In a three-jaw gripper this part turns the piston's 4.5 mm forward stroke into 2.1 mm of outward jaw travel, and pulls the jaws back in. Datum: axis and mounting face, jaws closed.

- Jaws at 0, 120 and 240 degrees, between z = 21.5 and 27.5. Each has a T-slot leaning inwards towards the front by 25 degrees. Its floor passes 15 mm from the axis at z = 19.2. Slot 8.4 × 2.6 mm, mouth 4.4 mm, lips 2.3 mm thick.
- Housing: stem hole 11 mm from z = 13.4 to 19, with a seal. In front of it, a pocket with three walls 10.9 mm from the axis, midway between the jaws.
- Piston: seat 11 mm, floor at z = 7.1, with a hole for an M4 screw that must be airtight.
- A plate closes the front at z = 33.
- Piston force up to 770 N forwards, 694 N back; 400 N at each jaw.
- It goes in from the front, after the jaws, which then lie loose in their guides, 3.7 mm further out than closed.
- 1,500 a year.

Hooks that slide under load in both directions call for a hard skin on a tough core: 16MnCr5, turned, milled on an inclined indexer, case-hardened, then ground on stem, flats and both faces of the hooks.

Each hook is 8 mm wide and 2.56 mm thick on a 4 mm web, which leaves 0.04 mm of play in the slot. The groove behind it is 2.5 mm wide, enough for a grinding wheel.

The head is 8 mm high. With the jaws open it still overlaps them by 3.8 mm, and its top stays 1.3 mm below the front plate. Three flats 10.87 mm from the axis run on the pocket's walls and stop it turning. The tips are cut off at 14.2 mm, so with the jaws 3.7 mm out the hooks drop straight into the front ends of the slots. Pressed on home, the wedge draws the jaws in.

The stem is 10.94 mm across, with a tapered end that enters the seal. That end has an M4 thread and a 7.5 mm recess for an O-ring. A 4 mm hole in the head takes a mandrel for assembly.

The part in FreeCAD (millimetres):

```python
"""Wedge."""

import math
import FreeCAD as App
import Part
from FreeCAD import Vector

BODY_D = 52
BODY_R = BODY_D / 2
COVER_T = 3
LEAD = 0.3                      # lead-in on seats, spigots and holes
JAW_ANGLES = (0, 120, 240)
PITCH = {2: 0.4, 2.5: 0.45, 3: 0.5, 4: 0.7, 5: 0.8}
TAP_DRILL = {d: round(d - p, 2) for d, p in PITCH.items()}
DRILL_POINT = 140
STEM_D = 11
STROKE = 4.5
PLAY = 0.06                     # comes off the inner piece of a fit; the housing's coat takes 0.03 of it
BOSS_H = 1.4
LAND = 1
DISH = 0.6
GROOVE_W = 2.1
PISTON_H = BOSS_H + 2 * LAND + GROOVE_W
PISTON_Z = COVER_T + 1
HUB_Z = PISTON_Z + PISTON_H - DISH + STROKE
RUNOUT_W = 1
BORE_END = HUB_Z + RUNOUT_W
WALL_T = 4.6
WALL_END = BORE_END + WALL_T
STEM_SEAT, STEM_THREAD, STEM_THREAD_DEPTH = 1.8, 4, 8.2
GLAND_D = 7.5
GLAND_DEPTH = 1.2
STEM_LEAD, STEM_LEAD_L = 0.3, 0.8
STEM_R = (STEM_D - PLAY) / 2
HOOK_ANGLE = 25
HEAD_Z, HEAD_H = WALL_END + 0.2, 8
HOOK_R = 15                     # the ramps' radius at the foot of the head
HOOK_W, HOOK_T, WEB_W, LIP_T = 8, 2.6, 4, 2.3    # slots and grooves let a 2.5 mm wheel in
HOOK_PLAY = 0.04                # hooks and slots are ground on both working faces
HOOK_ROOM = 0.2                 # beside each face that carries nothing
CORE_DEPTH = HOOK_T + LIP_T + HOOK_ROOM
HEAD_TIP = HOOK_R - 0.8         # the land at each ramp's foot lets the hook drop straight into its slot
GUIDE_R = 10.9
HEAD_GUIDE_R = GUIDE_R - PLAY / 2
HOLD_D, HOLD_DEPTH = 4, 4       # a mandrel holds the wedge by this hole while it is put in
STEM_Z = PISTON_Z + PISTON_H - DISH - STEM_SEAT
RAMP = App.Placement(Vector(HOOK_R, 0, HEAD_Z),
                     App.Rotation(Vector(0, 1, 0), -HOOK_ANGLE) * App.Rotation(Vector(0, 0, 1), 90))


def trefoil(tip, width, angles):
    """Corners of a triangle whose points are cut off to a width, at the distance tip."""
    return [App.Rotation(Vector(0, 0, 1), a).multVec(Vector(tip, side * width / 2, 0))
            for a in angles for side in (-1, 1)]


def guide_outline(tip, flank):
    """A trefoil with its points toward the jaws and its sides at the distance flank."""
    return trefoil(tip, 2 * (flank - tip / 2) / math.sin(math.radians(60)), JAW_ANGLES)


def point_height(d):
    return d / 2 / math.tan(math.radians(DRILL_POINT / 2))


def drilled(d, depth, mouth=0):
    """The room that a drill leaves under z = 0, with its point and a chamfered mouth."""
    point = point_height(d)
    hole = Part.makeCylinder(d / 2, depth, Vector(0, 0, -depth))
    hole = hole.fuse(Part.makeCone(0, d / 2, point, Vector(0, 0, -depth - point)))
    if mouth:
        hole = hole.fuse(Part.makeCone(d / 2, d / 2 + mouth, mouth, Vector(0, 0, -mouth)))
    return hole.removeSplitter()


def tapped(d, depth):
    """The room of a blind metric thread under z = 0."""
    hole = drilled(TAP_DRILL[d], depth + 2 * PITCH[d])
    return hole.fuse(Part.makeCylinder(d / 2, depth, Vector(0, 0, -depth))).removeSplitter()


# A stem, and a head with three slanted T-hooks and three guide flats between them
corners = guide_outline(HEAD_TIP, HEAD_GUIDE_R)
outline = Part.Face(Part.makePolygon(corners + corners[:1]))
wedge = outline.extrude(Vector(0, 0, HEAD_H)).translated(Vector(0, 0, HEAD_Z))
wedge = wedge.makeChamfer(LEAD, [e for e in wedge.Edges if e.CenterOfMass.z < HEAD_Z + 0.01])

stem_lead = Part.makeCone(STEM_R - STEM_LEAD, STEM_R, STEM_LEAD_L, Vector(0, 0, STEM_Z))
stem = Part.makeCylinder(STEM_R, HEAD_Z - STEM_Z - STEM_LEAD_L, Vector(0, 0, STEM_Z + STEM_LEAD_L))
wedge = wedge.multiFuse([stem_lead, stem]).removeSplitter()

room = Part.makeBox(BODY_D, BODY_R, 4 * HEAD_H, Vector(-BODY_D / 2, CORE_DEPTH - BODY_R, -2 * HEAD_H))
hook = Part.makeBox(HOOK_W, HOOK_T - HOOK_PLAY, 4 * HEAD_H, Vector(-HOOK_W / 2, HOOK_PLAY / 2, -2 * HEAD_H))
web = Part.makeBox(WEB_W, CORE_DEPTH, 4 * HEAD_H, Vector(-WEB_W / 2, HOOK_T / 2, -2 * HEAD_H))
room = room.cut(hook.fuse(web))
for angle in JAW_ANGLES:
    turn = App.Placement(Vector(0, 0, 0), App.Rotation(Vector(0, 0, 1), angle))
    wedge = wedge.cut(room.transformed((turn * RAMP).toMatrix()))

wedge = wedge.cut(Part.makeCylinder(GLAND_D / 2, GLAND_DEPTH, Vector(0, 0, STEM_Z)))
thread = tapped(STEM_THREAD, STEM_THREAD_DEPTH).rotated(Vector(0, 0, 0), Vector(1, 0, 0), 180)
wedge = wedge.cut(thread.translated(Vector(0, 0, STEM_Z)))
wedge = wedge.cut(drilled(HOLD_D, HOLD_DEPTH, LEAD).translated(Vector(0, 0, HEAD_Z + HEAD_H)))

result = wedge.removeSplitter()
Part.show(result)
```
